This cover closes a model-aircraft servo and also hangs it in its tray. Millimetres; x, y from the case's middle, z from the servo's foot.
- Lower case: joint at z 24.6, outline 39.6×19.6. Ø2 screws rise at (±17.4, ±7.4) to z 31.7. Its lips, 37.1×17.1 over all, stand inside the cover to z 25.5 and centre it; a Ø0.8 sponge cord in its top face seals against the cover's rim.
- Tray: top face z 27.9, opening 40.6×20.6, screws on 49×10 in Ø4.4 grommets that slide in endways.
- Output shaft Ø6 at (-10, 0): ball bearing 6×10×2.5 from z 34.9, O-ring above it, 350 N sideways. The arm turns above z 39.8.
- Bushes Ø3.5×2.2 from z 34.25 at (1, 0) and (10, 0); a Ø2 pin ends in the first at z 36.4.
- Wheels to clear: Ø16.6 at (-10, 0) to z 31.5; Ø15.4 at (1, 0) to z 25.9, then Ø14.8 to z 34.1; Ø14.8 at (10, 0) to z 27.8, then Ø9.6 to z 31.5.
- Stop the output's dog (radius 7, z 31.5–34.3) at ±95°, where its flank lies at x -8.5, against 1.18 N m.
- Splashes, vibration; 20,000 yearly.

The arm's pull enters at the bearing and leaves at the tray, so I put bearing seat and mounting tabs in one moulding of PA6-GF30. The 350 N presses on 10 x 2.2 mm of seat, 16 MPa. The seat is 0.03 mm under the ring, which holds it, and a boss rises round it to z 39.4 with room for the O-ring.

The tabs are 2.3 mm thick and their holes open to the ends through 2.9 mm gaps, so the grommets slide in. A small gusset stands between each pair. The mould parts under the tabs, where the cover is widest.

Two lugs hang from the roof and meet the dog face to face. At about 6 mm radius, 1.18 N m is 197 N on 1.8 x 2.4 mm, or 46 MPa. The lugs are cored to keep them thin.

Blind 1.7 mm pilots let the 2 mm screws cut their own thread without opening a path for water.

The model, in build123d:

```python
"""Top case."""

from math import radians, tan
from build123d import *

LENGTH, WIDTH, HEIGHT = 40.0, 20.0, 36.8
CORNER_R, WALL, DRAFT = 1.5, 1.2, 0.5
UNDERSIDE = 0.6                                 # the servo stands on the heads of its case screws
TOP = UNDERSIDE + HEIGHT
LOWER_SEAM, DECK = 3.0, 24.6                    # the gear deck lies in the upper seam
SLOPE = tan(radians(DRAFT))
LEAN = (DECK - LOWER_SEAM) * SLOPE              # the lower case narrows by this a side
SCREW_X, SCREW_Y = 17.4, 7.4
POST_R = 1.9
PILOT_D = 1.7
INSIDE_R = 0.4
PILOT_DEPTHS = (10.2, 7.9)                      # cored up to the roof at the output end and at the motor end
SHOULDER, BEVEL_X, BEVEL_FOOT, FALL_X, FALL_FOOT, EDGE_R = 36.7, -16.7, 34.4, 1.0, 33.3, 0.4
PAD_W, PAD_R, PAD_DRAFT = 17.2, 0.9, 3.0
PLATEAU_X = (-17.2, 0.0)
PAD_X, PAD_END_ANGLE = (1.2, 14.3), 31.0
BRIDGE_D = 6.0
BOSS_D, BOSS_TOP_D, BOSS_RIM, BOSS_TOP = 16.0, 12.4, 38.2, 39.4
LABEL_X = 7.8
LABEL_L = 11.4
LABEL_W = 15.6
LABEL_R = 0.5
LABEL_RECESS = 0.15
TAB_Z, TAB_T, TAB_W, TAB_SPAN, TAB_R = 27.9, 2.3, 17.6, 54.6, 0.9
MOUNT_X, MOUNT_Y, MOUNT_D, MOUNT_GAP = 24.5, 5.0, 4.4, 2.9
GUSSET_T, GUSSET_H, GUSSET_TIP, GUSSET_X, TAB_BLEND = 1.3, 1.7, 0.4, 24.4, 0.5
MESH_1 = (0.3, 10, 50, 0.4, 0.025, 0.025)
MESH_4 = (0.5, 12, 32, 0.4, 0.035, 0.01)
OUTPUT_X = -10.0
CENTRE_X = OUTPUT_X + MESH_4[0] * (MESH_4[1] + MESH_4[2]) / 2
MOTOR_X = CENTRE_X + MESH_1[0] * (MESH_1[1] + MESH_1[2]) / 2
END_PLAY, FLOAT = 0.05, 0.15                    # FLOAT: axial room where a stack ends in a moulding
GRIP = 0.03
LEAD_IN = 0.3
FLARE = LEAD_IN * tan(radians(30))
PIN_D, CENTRE_PIN_Z, CENTRE_PIN_L = 2.0, 22.6, 13.8
BUSH_D = 3.5
BUSH_L = 2.2
BUSH_BOSS_D = 5.6
BUSH_PROUD = 0.2
GEAR_1_Z = CENTRE_PIN_Z + BUSH_L + END_PLAY
PINION_1_L = 3.2
GEAR_3_Z = GEAR_1_Z + PINION_1_L + END_PLAY
PINION_3_L = 6.0
GEAR_TOP = GEAR_3_Z + PINION_3_L
UPPER_BUSH_Z = GEAR_TOP + FLOAT
BEARING = (6.0, 10.0, 2.5)                      # MR106
UPPER_BEARING_Z = 34.9
BEARING_RELIEF_D = 8.8
RELIEF = 0.2
OUTPUT_WHEEL_TOP = 31.5
SHAFT_SEAL_D = 7.0
SHAFT_SEAL_W = 0.8
STOP_OFFSET = 1.5
LUG_L, LUG_T, LUG_Y, LUG_Z = 3.6, 1.2, 5.05, 31.9
SCREWS = [(sx * SCREW_X, sy * SCREW_Y) for sx in (-1, 1) for sy in (-1, 1)]
UP = (Align.CENTER, Align.CENTER, Align.MIN)
DOWN = (Align.CENTER, Align.CENTER, Align.MAX)


def level(z):
    return Plane.XY.offset(z)


def case_outline(inset):
    """The case's plan, set in all round."""
    with BuildSketch() as outline:
        RectangleRounded(LENGTH - 2 * inset, WIDTH - 2 * inset, max(CORNER_R - inset, 0.3))
    return outline.sketch


def cornered(inset, radius, blend=0):
    """The case's plan less its four screw corners."""
    with BuildSketch() as outline:
        Rectangle(LENGTH - 2 * inset, WIDTH - 2 * inset)
        with Locations(*[(x + radius * (x / SCREW_X), y + radius * (y / SCREW_Y)) for x, y in SCREWS]):
            RectangleRounded(4 * radius, 4 * radius, radius, mode=Mode.SUBTRACT)
        if blend:
            fillet(outline.vertices().filter_by(lambda v: abs(v.X) > LENGTH / 2 - inset - 0.01 or abs(v.Y) > WIDTH / 2 - inset - 0.01), blend)
    return outline.sketch


def room(inset, radius, z0, z1):
    """The inside of a case part between its screw posts, open at z0 and drafted toward z1."""
    lean = (z1 - z0) * SLOPE
    with BuildPart() as inside:
        for z, more in ((z0, 0), (z1, lean)):
            with BuildSketch(level(z)):
                add(cornered(inset + more, radius + more, INSIDE_R + 0.1))
        loft(ruled=True)
        fillet(inside.edges().group_by(Axis.Z)[-1], INSIDE_R)
    return inside.part


def turned(profile):
    """A body of revolution about z from (radius, z) corners."""
    with BuildPart() as body:
        with BuildSketch(Plane.XZ):
            Polygon(*profile, align=None)
        revolve(axis=Axis.Z)
    return body.part


def drafted(d, z0, z1, angle=DRAFT):
    """A round pin that is d across at z0 and narrows toward z1."""
    return turned([(0, z0), (d / 2, z0), (d / 2 - abs(z1 - z0) * tan(radians(angle)), z1), (0, z1)])


def seat(d, mouth, floor):
    """A round seat between two heights, with a lead-in at its mouth."""
    inward = LEAD_IN if floor > mouth else -LEAD_IN
    return turned([(0, mouth), (d / 2 + FLARE, mouth), (d / 2, mouth + inward), (d / 2, floor), (0, floor)])


def side_profile(corners, width):
    """A side view (x, z), drawn out across the case."""
    with BuildPart() as body:
        with BuildSketch(Plane.XZ):
            Polygon(*corners, align=None)
        extrude(amount=width / 2, both=True)
    return body.part


def roof_line(drop):
    """Side view of the top case's shoulders, lowered by drop."""
    end = LENGTH / 2
    return [(-end, DECK - 1), (end, DECK - 1), (end, FALL_FOOT - drop), (FALL_X, SHOULDER - drop),
            (BEVEL_X + drop / 3, SHOULDER - drop), (-end, BEVEL_FOOT - 1.25 * drop)]


def raised_pad(x0, x1, lean_0, lean_1, foot):
    """A pad on the roof from x0 to x1 at its top, whose ends lean out by the two angles."""
    rise = TOP - foot
    out_0, out_1, out_y = (rise * tan(radians(a)) for a in (lean_0, lean_1, PAD_DRAFT))
    with BuildPart() as pad:
        with BuildSketch(level(foot)):
            with Locations(((x0 - out_0 + x1 + out_1) / 2, 0)):
                RectangleRounded(x1 + out_1 - x0 + out_0, PAD_W + 2 * out_y, PAD_R)
        with BuildSketch(level(TOP)):
            with Locations(((x0 + x1) / 2, 0)):
                RectangleRounded(x1 - x0, PAD_W, PAD_R)
        loft(ruled=True)
        fillet(pad.edges().group_by(Axis.Z)[-1], 0.2)
    return pad.part


waist = LEAN - (TAB_Z - DECK) * SLOPE       # the mould parts under the tabs, where the case is widest
ceiling, tab_top = TOP - WALL - 0.1, TAB_Z + TAB_T
bearing_r, bearing_top = (BEARING[1] - GRIP) / 2, UPPER_BEARING_Z + BEARING[2]
with BuildPart() as case:
    with BuildSketch(level(TAB_Z)):
        add(case_outline(waist))
    extrude(amount=TOP - TAB_Z, taper=DRAFT)
    add(side_profile(roof_line(0), 2 * WIDTH), mode=Mode.INTERSECT)
    roof = case.faces().filter_by(lambda f: f.normal_at().Z > 0.5)
    rim = [e for e in roof.edges() if sum(e in f.edges() for f in roof) == 1]
    fillet(rim, EDGE_R)
    with BuildSketch(level(TAB_Z)):
        add(case_outline(waist))
    extrude(amount=DECK - TAB_Z, taper=DRAFT)
    # Plateau, label pad, the bridge between them, and the bearing boss
    add(raised_pad(*PLATEAU_X, 35, PAD_DRAFT, BEVEL_FOOT + 0.4))
    add(raised_pad(*PAD_X, PAD_DRAFT, PAD_END_ANGLE, FALL_FOOT))
    with Locations((CENTRE_X, 0, SHOULDER - 0.5)):
        Cylinder(BRIDGE_D / 2, TOP - SHOULDER + 0.5, align=UP)
    with Locations((OUTPUT_X, 0)):
        add(turned([(0, SHOULDER - 1.3), (BOSS_D / 2, SHOULDER - 1.3), (BOSS_D / 2 - 0.4, BOSS_RIM),
                    (BOSS_TOP_D / 2, BOSS_TOP), (0, BOSS_TOP)]))
    with BuildSketch(level(TOP)):
        with Locations((LABEL_X, 0)):
            RectangleRounded(LABEL_L + 0.2, LABEL_W + 0.2, LABEL_R + 0.1)
    extrude(amount=-LABEL_RECESS, mode=Mode.SUBTRACT)

    # Mounting tabs with open holes, blends at their roots, and gussets
    with BuildSketch(level(TAB_Z)):
        RectangleRounded(TAB_SPAN, TAB_W, TAB_R)
        with GridLocations(2 * MOUNT_X, 2 * MOUNT_Y, 2, 2):
            Circle(MOUNT_D / 2, mode=Mode.SUBTRACT)
        with GridLocations(TAB_SPAN, 2 * MOUNT_Y, 2, 2):
            Rectangle(TAB_SPAN - 2 * MOUNT_X, MOUNT_GAP, mode=Mode.SUBTRACT)
    extrude(amount=TAB_T, taper=DRAFT)
    across = case.edges().filter_by(Axis.Y).filter_by_position(Axis.Z, tab_top - 0.01, tab_top + 0.01)
    fillet(across.group_by(SortBy.LENGTH)[-1], TAB_BLEND)
    root = LENGTH / 2 - WALL / 2
    for side in (-1, 1):
        add(side_profile([(side * root, tab_top), (side * GUSSET_X, tab_top), (side * (GUSSET_X - 0.2), tab_top + GUSSET_TIP),
                          (side * root, tab_top + GUSSET_H)][::side], GUSSET_T))

    # Gear room, which rises into the pads
    with BuildPart(mode=Mode.SUBTRACT) as gear_room:
        add(room(LEAN + WALL, POST_R - 0.1, DECK, TOP))
        add(side_profile(roof_line(WALL), 2 * WIDTH), mode=Mode.INTERSECT)
        low = FALL_FOOT - WALL - 1
        with BuildSketch(level(low)):
            with Locations((CENTRE_X, 0)):
                Rectangle(28, PAD_W - 2 * WALL + 0.2)
        with BuildSketch(level(ceiling)):
            with Locations((CENTRE_X - 0.8, 0)):
                Rectangle(26.2, PAD_W - 2 * WALL)
        loft(ruled=True)
        fillet(gear_room.edges().group_by(Axis.Z)[-1], INSIDE_R)
    # Seats of the upper bearing and the shaft seal
    seal_top = bearing_top + RELIEF + SHAFT_SEAL_W
    with Locations((OUTPUT_X, 0)):
        add(drafted(BEARING[1] + 2 * WALL, ceiling, UPPER_BEARING_Z, 2))
        add(turned([(0, UPPER_BEARING_Z), (bearing_r + 0.2, UPPER_BEARING_Z), (bearing_r, UPPER_BEARING_Z + 0.3),
                    (bearing_r, bearing_top), (BEARING_RELIEF_D / 2, bearing_top), (BEARING_RELIEF_D / 2, bearing_top + RELIEF),
                    (SHAFT_SEAL_D / 2, bearing_top + RELIEF), (SHAFT_SEAL_D / 2, seal_top), (BEARING[0] / 2 + 0.15, seal_top),
                    (BEARING[0] / 2 + 0.15, BOSS_TOP), (0, BOSS_TOP)]), mode=Mode.SUBTRACT)
    # Bosses of the two pin bushes
    with Locations((CENTRE_X, 0), (MOTOR_X, 0)):
        add(drafted(BUSH_BOSS_D, ceiling, UPPER_BUSH_Z + BUSH_PROUD, 2))
        add(seat(BUSH_D, UPPER_BUSH_Z + BUSH_PROUD, UPPER_BUSH_Z + BUSH_L), mode=Mode.SUBTRACT)
    with Locations((CENTRE_X, 0, CENTRE_PIN_Z + CENTRE_PIN_L + FLOAT)):
        Cylinder(PIN_D / 2 + 0.05, BUSH_L, align=DOWN, mode=Mode.SUBTRACT)
    # Cored lugs that the output gear's dog meets face to face
    with BuildSketch(level(ceiling)):
        with Locations((OUTPUT_X + STOP_OFFSET - (ceiling - OUTPUT_WHEEL_TOP) * SLOPE + LUG_L / 2, 0)):
            Rectangle(LUG_L, WIDTH - WALL - 2 * LEAN)
            Rectangle(LUG_L, 2 * LUG_Y, mode=Mode.SUBTRACT)
            with GridLocations(0, 2 * (LUG_Y + LUG_T) + LUG_L, 1, 2):
                Rectangle(LUG_L - 2 * LUG_T, LUG_L, mode=Mode.SUBTRACT)
    extrude(amount=LUG_Z - ceiling, taper=DRAFT)
    for x, y in SCREWS:
        with Locations((x, y)):
            add(drafted(PILOT_D, DECK, DECK + PILOT_DEPTHS[x > 0]), mode=Mode.SUBTRACT)

result = case.part
```
